The job is a hub that carries a rover's wheel on its axle and gives the dust seal a surface to run on. Quantity: four a year.

All distances are outboard from the gearbox face.
- Axle: 14.96 mm, ending at 85, with a 5 x 5 x 20 round-ended key centred at 71 that stands 2 mm proud.
- Bearing: its inner ring, 20.4 mm across, ends at 55; the hub clamps it. A 22 mm washer and screw press from outboard.
- Seal: for a 25 mm shaft, lying from 59 to 66.
- Four screw heads on a 52 mm circle stand up to 71 and do not turn.
- Wheel: seats on a plane at 82, centred by a 26.5 mm bore 4.5 mm deep, with four M6 screws on a 50 mm circle, reaching in to 73.5.

The motor's torque peaks at 24 N·m, and its brake holds 40 N·m at the wheel. The wheel also brings 300 N upward and 150 N sideways at a radius of 152.5 mm. The dust is abrasive.

Three things meet here: a key, a seal lip and a wheel that students take off.

I turn the hub from 6061-T6 and hard anodise it, because bare aluminium would soon be grooved by dust under the lip. Bore, keyway and threads are masked: a 0.05 mm coat would narrow the bore by as much, and the axle has only 0.04 mm of play. The nose is 25 mm across, with a 1 mm chamfer to lead it into the seal. Its first 2 mm are only 19 across, so it presses on the bearing's inner ring alone.

The flange starts at 72, which leaves 1 mm over the fixed screw heads, and ends at the wheel's seat at 82. Its 10 mm give the M6 screws 8.5 mm of thread. At 66 mm across it backs the screw circle well beyond the holes. A 26 mm pilot, 4 mm high, centres the wheel.

The broached keyway runs right through. At the brake's 40 N·m the key presses with 5,300 N on 2 x 15 mm, 178 MPa, which T6 aluminium stands, as it yields at about 275. The hub ends at 86, past the axle, so the washer clamps it.

The model, in CadQuery:

```python
"""Wheel hub."""

import cadquery as cq

BEARINGS = {6002: (15, 20.4, 32, 9), 6005: (25, 32, 47, 12)}  # ISO 15, sealed on both sides (2RS): bore, inner ring, outside, width
WIDTH_6002 = BEARINGS[6002][3]
AXLE_D = 15
AXLE_BEARINGS = (25, 46)
AXLE_END = 85
KEY = 5
HUB_KEYWAY = 9.8
HUB_FLANGE = 66
HUB_Z = (72, 82)
HUB_PILOT = 26
HUB_PCD = 50
SEAL = (25, 35, 7)  # ISO 6194: shaft, bore, width


def section(corners):
    """Half section (radius, z) of a turned piece; a third number is a chamfer at that corner."""
    points = []
    for k, c in enumerate(corners):
        here = cq.Vector(c[0], c[1])
        if len(c) == 3:
            for n in (corners[k - 1], corners[(k + 1) % len(corners)]):
                points.append(here + (cq.Vector(n[0], n[1]) - here).normalized() * c[2])
        else:
            points.append(here)
    return cq.Workplane("XZ").polyline([(p.x, p.y) for p in points]).close()


nose, (low, high), bore = AXLE_BEARINGS[1] + WIDTH_6002, HUB_Z, AXLE_D / 2
hub = section([(bore, nose, 0.3), (9.5, nose), (9.5, nose + 2), (SEAL[0] / 2, nose + 2, 1), (SEAL[0] / 2, low),
               (HUB_FLANGE / 2, low, 0.5), (HUB_FLANGE / 2, high, 0.5), (HUB_PILOT / 2, high),
               (HUB_PILOT / 2, AXLE_END + 1, 0.5), (bore, AXLE_END + 1, 0.3)]).revolve(360, (0, 0), (0, 1))
keyway = cq.Workplane("XY", origin=(0, 0, nose)).box(HUB_KEYWAY, KEY, AXLE_END + 1 - nose, centered=(False, True, False))
holes = (
    cq.Workplane("XY", origin=(0, 0, low))
    .polarArray(HUB_PCD / 2, 0, 360, 4)
    .circle(6 / 2)
    .extrude(high - low)
)

result = hub.cut(keyway).cut(holes)
```
